We make our own refillable pH electrode and need its outer tube. The tube holds the KCl solution, carries the sensing bulb and dips into samples from -5 to 100 °C.

Heights are measured down from the underside of the head, on the axis.
- Head: a socket 8 mm deep above the datum, 12.4 to 12.6 mm wide.
- Holder: guides a 12 mm shaft through a hole that narrows to 12.2 mm.
- Bulb: lithium glass, 9.6 mm across its open rim, fused on at 111.5 mm. Its tip ends at 120 mm.
- Inner tube: 5 mm thick, with a flare 9.6 mm across at its lower end. It drops in from above, comes to rest with its end at 109.3 mm and is fused there, parting the KCl from the bulb's buffer.
- Junction: a platinum plug, 1 mm across and 1.5 mm long, sealed through the side at 101.5 mm.

Plan for 3,000 a year.

The bulb and the inner tube are fused to this part, so it has to be glass. Soda-lime expands much like lithium glass; borosilicate expands far less, and the joint would crack as it cooled. It also stays rigid at 100 °C.

I start from 12 mm tube with a 1 mm wall. That fits the holder and leaves a 10 mm bore, which lets the 9.6 mm flare down with 0.4 mm of play. The tube is 119.5 mm long, 8 mm of it inside the head.

On the glass lathe the last 3 mm are necked to 9.6 mm outside and 7.4 mm inside. The outside then matches the bulb's rim, and the narrowing bore stops the flare where it is to be fused. The wall stays close to 1 mm, so it heats evenly, and the shoulders are rounded to avoid sharp corners.

The tube is annealed before the 1 mm junction hole is drilled through one wall. It is annealed again once all seals are made, because each leaves stress in the glass.

The part in CadQuery (millimetres):

```python
"""Glass shaft."""

import cadquery as cq

SHAFT_D = 12
SHAFT_IN = 8
SHAFT_END = -111.5
SHAFT_WALL = 1
SHAFT_OUTER = [(4.8, SHAFT_END), (SHAFT_D / 2, -108.5, 3), (SHAFT_D / 2, SHAFT_IN)]
SHAFT_INNER = [(3.7, SHAFT_END), (SHAFT_D / 2 - SHAFT_WALL, -108.3, 2), (SHAFT_D / 2 - SHAFT_WALL, SHAFT_IN)]
JUNCTION_D, JUNCTION_L, JUNCTION_Z = 1, 1.5, -101.5


def rounded(corners):
    """A face through corners (x, y) or (x, y, radius)."""
    points = [corner[:2] for corner in corners]
    face = cq.Sketch().polygon(points + points[:1])
    for x, y, radius in (corner for corner in corners if len(corner) == 3):
        face = face.reset().vertices(cq.selectors.NearestToPointSelector((x, y, 0))).fillet(radius)
    return face.reset()


def turned(corners):
    """A profile revolved about z."""
    return cq.Workplane("XZ").placeSketch(rounded(corners)).revolve(360, (0, 0, 0), (0, 1, 0))


junction = (
    cq.Workplane("YZ", origin=(-SHAFT_D / 2, 0, JUNCTION_Z))
    .circle(JUNCTION_D / 2)
    .extrude(JUNCTION_L, both=True)
)
shaft = turned(SHAFT_OUTER + SHAFT_INNER[::-1]).cut(junction)

result = shaft
```
